Between a motor frame's flat pad and a 62 × 90 mm terminal box lid goes a base that seals on two 1.5 mm gaskets, each to be squeezed by 20%, and earths the lid to the frame. In mm across and along from the pad's centre, M4 screws pass through it into the frame at (±24.5, ±38.5) for the lid, (±8, −8) for a 50 × 32 terminal board centred between them, and (19, 19) for the earth wire, while a grommet for a 16 hole in a 2 panel sits at (−6, 29). Three motor leads run side by side under the board, whose underside is 6.2 from the pad, and the lid's rim lies at 7.4; 3,000 are needed a year, tooling must pay back within two years, and any aluminium the works casts is A380.

The base has to conduct, and it has seven screw holes, a grommet hole and several small seats. Die casting forms them all at once, and two years' 6,000 pieces share the die.

Round every screw a stop stands 1.2 mm proud, seven below and four above. The screws therefore clamp metal to metal, the gaskets are pressed from 1.5 to 1.2 mm, and the stops, left unpainted like the faces they meet, carry the earth path. The lid's screws pass right through, so the base needs none of its own.

The floor is 2 mm thick to fit the grommet's groove, inside a rim 3.5 mm wide at the top. Two 9 mm bosses under the board's screws and two ribs near its ends hold the board 3 mm above the floor. Between them they leave three ducts, one for each lead.

The screw holes narrow downward to 4.5 mm, so the die's pins draw out and an M4 screw still passes.

The model, in CadQuery:

```python
"""Box base. z = 0 is the floor's underside, 1.2 above the frame's pad; x and y run from the pad's centre."""

import cadquery as cq

CLEAR = {4: 4.5, 5: 5.5, 6: 6.6}
BOX_W = 62
BOX_L = 90
BOX_R = 5
BASE_H = 5
BOX_WALL = 2
LID_SCREWS = [(x, y) for x in (-24.5, 24.5) for y in (-38.5, 38.5)]
BOARD_Y = -8
STUD_PITCH = 16
DUCT_H, BOARD_BOSS_D, BOARD_RIB, BOARD_RIB_X = 3, 9, (2, 28), 22  # the board stands clear of the floor, and three leads pass under it
BOARD_Z = BOX_WALL + DUCT_H
BOARD_SCREWS, EARTH_SCREW, LEAD_HOLE = [(way * STUD_PITCH / 2, BOARD_Y) for way in (-1, 1)], (19, 19), (-6, 29)
PAD_SCREWS = [*LID_SCREWS, *BOARD_SCREWS, EARTH_SCREW]
GROMMET_HOLE = 16
GASKET_GAP = 1.2
STOP_D = 8
BOX_CORNER = 13.5


def box_room(wall):
    """The inside of the terminal box in plan, clear of the four screw corners."""
    inner_x, inner_y = BOX_W / 2 - BOX_CORNER + 0.1, BOX_L / 2 - BOX_CORNER + 0.1
    return (
        cq.Sketch()
        .rect(BOX_W - 2 * wall, BOX_L - 2 * wall)
        .rarray(BOX_W, BOX_L, 2, 2)
        .rect(2 * BOX_CORNER, 2 * BOX_CORNER, mode="s")
        .reset()
        .vertices(cq.selectors.BoxSelector((-inner_x, -inner_y, -1), (inner_x, inner_y, 1)))
        .fillet(6)
        .reset()
        .vertices(">X or <X or >Y or <Y")
        .fillet(1.5)
        .reset()
    )


def base_form():
    outline = cq.Sketch().rect(BOX_W, BOX_L).vertices().fillet(BOX_R).reset()
    form = cq.Workplane("XY", origin=(0, 0, BASE_H)).placeSketch(outline).extrude(-BASE_H, taper=2)
    # each screw clamps metal to metal
    pads = cq.Workplane("XY").pushPoints(PAD_SCREWS).circle(STOP_D / 2).extrude(-GASKET_GAP, taper=5)
    return form.union(pads)


room = (
    cq.Workplane("XY", origin=(0, 0, BASE_H))
    .placeSketch(box_room(3.5))
    .extrude(BOX_WALL - BASE_H, taper=5)
)

# the terminal board's seats
bosses = (
    cq.Workplane("XY", origin=(0, 0, BOARD_Z))
    .pushPoints(BOARD_SCREWS)
    .circle(BOARD_BOSS_D / 2)
    .extrude(-DUCT_H, taper=-5)
)
ribs = (
    cq.Workplane("XY", origin=(0, 0, BOARD_Z))
    .pushPoints([(-BOARD_RIB_X, BOARD_Y), (BOARD_RIB_X, BOARD_Y)])
    .slot2D(*BOARD_RIB[::-1], 90)
    .extrude(-DUCT_H, taper=-5)
)

base = base_form().cut(room).union(bosses).union(ribs)
base = base.edges().filter(lambda e: abs(e.Center().z - BOX_WALL) < 0.01).fillet(0.8)

stops = (
    cq.Workplane("XY", origin=(0, 0, BASE_H))
    .pushPoints(LID_SCREWS)
    .circle(STOP_D / 2)
    .extrude(GASKET_GAP, taper=5)
)

screw_holes = (
    cq.Workplane("XY", origin=(0, 0, BASE_H + GASKET_GAP))
    .pushPoints(PAD_SCREWS)
    .circle(CLEAR[4] / 2 + 0.45)
    .extrude(-BASE_H - 2 * GASKET_GAP, taper=3.5)
)
lead_hole = (
    cq.Workplane("XY", origin=(0, 0, BASE_H + GASKET_GAP))
    .pushPoints([LEAD_HOLE])
    .circle(GROMMET_HOLE / 2 + 0.38)
    .extrude(-BASE_H - 2 * GASKET_GAP, taper=3.5)
)

result = base.union(stops).cut(screw_holes).cut(lead_hole)
```
